Under each pole of a circuit breaker a steel rocker, 10 mm thick with a hub of 40 diameter, swings on a 12 mm pin and presses down on it with 6 kN while the breaker is closed; this part carries that pin. The pin lies 25 above the truck's flat top and 34 from an upright steel wall that begins 89 above the truck, and to which the part is fixed by M8 screws 107 and 137 above the truck and by two 10 mm pins at 122, 8.5 to each side of the middle. The rocker's arms leave to front and back, the pole's feet leave a gap of 40 mm for the part higher up, and 4,500 are needed a year.

At 4,500 a year a permanent mould pays, and the shape is a fork with a back, so I cast it in A356 aluminium and machine the sole, the back, the holes and the fork's slot. The mould parts down the middle, with 2° of draft to each side; without a core it can't form the slot, which is milled from the solid.

The width is 36, which passes between the feet. A 10.6 mm slot, open to front, back and below, gives the rocker 0.3 of play on each side and leaves cheeks of 12.7. Each takes half the load: 3,000 / (12 × 12.7) = 20 MPa under the pin. The slot's roof is 23 above the pin, 3 clear of the hub.

The sole stands on the truck, and the back rises 161 mm to reach the wall screws. The load acts 34 from the wall and tips the part with about 200 N m, which the screws and sole resist. The two pins take the shear in holes 13.5 deep, at about 22 MPa. Shallow pockets in the flanks save metal between fork and back.

The part in build123d (millimetres):

```python
"""Rocker bracket. Stands on the truck between a pole's lower feet, bolted and pinned to the upright steel wall, which is the case's back.

x runs to the front and z up; the truck's top lies at z = 63, the wall's face at x = 144 and the bracket's middle at y = 0.
"""

from math import acos, sin, tan
from build123d import *

FRONT = (1, 0, 0)
REAR = (-1, 0, 0)
RIGHT = (0, 1, 0)
UP = (0, 0, 1)
SIDES = (-1, 1)


def xz(point, y):
    """A point of the side view at a given y."""
    return point[0], y, point[1]


CAST_DRAFT = 2
CAST_STOCK = 2
TRUCK_TOP = 63
CASE_BACK = 144
SEAM = 379
BACK_PIN_D = 10
LEVER_T = 10
LINK_PLAY = 0.3
PIN_D = 12
PIVOT, FORK_HALF, FORK_ROOF, ROCKER_BOLT_Z, BRACKET_X = (110, 88), 18, 111, (170, 200), (96, 126)
BRACKET_PANEL, BRACKET_PANEL_DEEP = [(104, 101, 3), (137, 101, 3), (137, 172, 3)], 3
BRACKET_PINS = [(s * 8.5, sum(ROCKER_BOLT_Z) / 2) for s in SIDES]
BRACKET_PIN_DEEP = 13.5


def on_y(y):
    """Sketch in x and z; extrudes toward -y."""
    return Plane.XZ.offset(-y)


def at(point, way=UP, across=None):
    """A place with the piece's z along way and its x along across."""
    return Location(Plane(point, across or (RIGHT if way[0] else FRONT), way))


def outline(corners):
    """A face through corners (u, v) or (u, v, radius)."""
    if sum(a[0] * b[1] - a[1] * b[0] for a, b in zip(corners, corners[1:] + corners[:1])) < 0:
        corners = corners[::-1]
    points, runs, edges = [Vector(*c[:2]) for c in corners], [], []
    for k, (corner, here) in enumerate(zip(corners, points)):
        if len(corner) == 2:
            runs.append([here])
            continue
        back, on = (points[k - 1] - here).normalized(), (points[(k + 1) % len(points)] - here).normalized()
        half, r = acos(back.dot(on)) / 2, corner[2]
        runs.append([here + back * (r / tan(half)), here + (back + on).normalized() * (r / sin(half) - r), here + on * (r / tan(half))])
    for run, following in zip(runs, runs[1:] + runs[:1]):
        if len(run) == 3:
            edges.append(Edge.make_three_point_arc(*run))
        if (following[0] - run[-1]).length > 1e-6:
            edges.append(Edge.make_line(run[-1], following[0]))
    return Face(Wire(edges))


def block(xs, ys, zs, mode=Mode.ADD):
    with Locations(tuple(sum(span) / 2 for span in (xs, ys, zs))):
        Box(*(abs(span[1] - span[0]) for span in (xs, ys, zs)), mode=mode)


def bosses(d, length, way, points, mode=Mode.ADD):
    with Locations(*[at(point, way) for point in points]):
        Cylinder(d / 2, length, align=(Align.CENTER, Align.CENTER, Align.MIN), mode=mode)


def holes(d, depth, way, points):
    bosses(d, depth, way, points, Mode.SUBTRACT)


def through(d, way, points, reach=300):
    """Holes that run both ways from their points."""
    holes(d, 2 * reach, way, [Vector(point) - Vector(way) * reach for point in points])


def both(half):
    return -half, half


def rocker_bracket_casting():
    """Parted at y = 0."""
    (rear, neck), back, sole = BRACKET_X, CASE_BACK + CAST_STOCK, TRUCK_TOP - CAST_STOCK
    with BuildPart() as casting:
        extrude(Plane.XZ * outline([(rear, sole, 2), (back, sole, 2), (back, 224, 7), (neck, 224, 9), (neck, 162, 10), (rear, 97, 10)]), FORK_HALF, taper=CAST_DRAFT)
        extrude(on_y(-FORK_HALF) * -outline(BRACKET_PANEL), BRACKET_PANEL_DEEP, taper=5 * CAST_DRAFT, mode=Mode.SUBTRACT)
        fillet(casting.edges(Select.LAST).group_by(Axis.Y)[-1], 1.5)
        mirror(about=Plane.XZ)
    return casting.part


with BuildPart() as bracket:
    add(rocker_bracket_casting())
    block((0, CASE_BACK), both(FORK_HALF), (TRUCK_TOP, SEAM), Mode.INTERSECT)
    block((0, CASE_BACK), both(LEVER_T / 2 + LINK_PLAY), (TRUCK_TOP, FORK_ROOF), Mode.SUBTRACT)
    through(PIN_D, RIGHT, [xz(PIVOT, 0)])
    through(8, FRONT, [(CASE_BACK, 0, z) for z in ROCKER_BOLT_Z])
    holes(BACK_PIN_D, BRACKET_PIN_DEEP, REAR, [(CASE_BACK, *point) for point in BRACKET_PINS])

result = bracket.part
```
